Steel wires of 1.2 mm work the toe of a robot's foot, and each ends in a crimped stop 3.6 mm across. We need a part that these stops pull against.

Take the middle of the toe's cross block as origin, x forward, y across. The block is 13 mm long, 17 mm high and 61 mm wide, between side cheeks that reach to y = ±40. The cheeks have M2.5 threads in their upper and lower edges at (±7, ±34.25). Two 2.5 mm screws also pass through the block at (0, ±10). On top, a clamp for the wires of a trial sits at (0, 20), on four M2 screws in a square of 4.5 mm.

Two wires come up past the block at (−11, −17.9) and (−11, −12.9), and pull down. A third goes down at (−11, −22.9) and pulls up from below. Each can pull 462 N. A drum 31.6 mm across turns on an axis 27 mm behind the origin, at the block's mid height, and must stay free.

Each foot needs one part above and one below; eight a year in all. Left feet are mirrored.

One plate can do all the places if it is flat and can be turned over. It has a wide lug for the pair of wires on one side and a narrow lug for the single wire on the other, at y = +22.9, which comes to −22.9 when the plate lies under the block.

The plate is 20 × 76 mm and 3 mm thick, screwed to both cheeks. The lugs reach back to x = −13.2, just past the wire holes, and stay about 0.4 mm clear of the drum.

The wires pull 4.5 mm behind the block's edge. For the pair that is 924 × 4.5 = 4.2 N m. If only the lug's width of 10.4 mm carried it, the stress would be 267 MPa. That is about where 6061 yields, so the plate is 7075-T6.

It is laser-cut, and the 1.6 mm wire holes are drilled. Their edges, which would otherwise cut the strands, are rounded by hand on both faces, since tumbling hardly reaches into so small a hole. Four M2 threads take a wire clamp.

The model, in FreeCAD:

```python
"""Wire plate."""

import FreeCAD as App
import Part
from FreeCAD import Vector

CLEAR = {2: 2.4, 2.5: 2.9, 3: 3.4, 4: 4.5}
GROUP = 6                       # side of the square on which four screws stand
END_PLAY = 0.1                  # along a joint's axis, at each side
INNER_IN, INNER_OUT = 30.5, 38
LANE = 20                       # from the plate's middle to the wire clamp's
ROD_Y = 10
FOOT_MUSCLES = {"plantar ligament": (-32, -28.9), "toe extensor": (17.5, -24.2), "aponeurosis": (-17.5, -16.9), "toe flexor": (32, -12.2)}
FOOT_BLOCK_AT = 27
WIRE_CLAMP_HOLES = 4.5
WIRE_PLATE_W, WIRE_PLATE_T, WIRE_PLATE_HOLES_X = 20, 3, 7
WIRE_END_X, WIRE_HOLE_D, WIRE_LUG_X, WIRE_LUG_SIDE = 16, 1.6, 13.8, 2.7  # from the toe's axis
CHEEK_MID = (INNER_IN + INNER_OUT) / 2
WIRE_STEP = 5
WIRE_Y = {name: END_PLAY - INNER_IN + (k + 0.5) * WIRE_STEP for k, name in enumerate(FOOT_MUSCLES)}


def square(x=0, y=0, side=GROUP):
    return [(x + i * side / 2, y + k * side / 2) for i in (-1, 1) for k in (-1, 1)]


def end_holes(x, y=CHEEK_MID):
    return [(k * x, s * y) for k in (-1, 1) for s in (-1, 1)]


WIRE_PLATE_HOLES = end_holes(WIRE_PLATE_HOLES_X)


def rounded_plate(x, y, length, width, radius):
    """Starts at x and is centred on y, with its upright edges rounded."""
    box = Part.makeBox(length, width, WIRE_PLATE_T, Vector(x, y - width / 2, -WIRE_PLATE_T / 2))
    return box.makeFillet(radius, [e for e in box.Edges if e.BoundBox.ZLength > WIRE_PLATE_T / 2])


def make_wire_plate():
    """Lies on the toe's block, with the two sole wires hung in its wide lug; a second lies turned over under the block, with the lifting wire in its narrow one. Z = 0 is the middle of its thickness, 10 mm above the block's middle."""
    lugs = [WIRE_Y["aponeurosis"], WIRE_Y["toe flexor"]], [-WIRE_Y["toe extensor"]]
    plate = rounded_plate(-WIRE_PLATE_W / 2, 0, WIRE_PLATE_W, 2 * INNER_OUT, 1.5)
    for lug in lugs:  # they stand clear behind the block
        plate = plate.fuse(rounded_plate(WIRE_LUG_X - FOOT_BLOCK_AT, sum(lug) / len(lug), WIRE_PLATE_W / 2, lug[-1] - lug[0] + 2 * WIRE_LUG_SIDE, 1))
    plate = plate.removeSplitter()

    holes = [(x, y, WIRE_HOLE_D / 2) for x, y in [(WIRE_END_X - FOOT_BLOCK_AT, y) for lug in lugs for y in lug]]
    holes += [(x, y, CLEAR[2.5] / 2) for x, y in [*WIRE_PLATE_HOLES, (0, -ROD_Y), (0, ROD_Y)]]
    holes += [(x, y, 2 / 2) for x, y in square(0, LANE, WIRE_CLAMP_HOLES)]  # M2 for a wire clamp
    return plate.cut([Part.makeCylinder(r, WIRE_PLATE_T + 2, Vector(x, y, -WIRE_PLATE_T / 2 - 1)) for x, y, r in holes])


result = make_wire_plate()
Part.show(result)
```
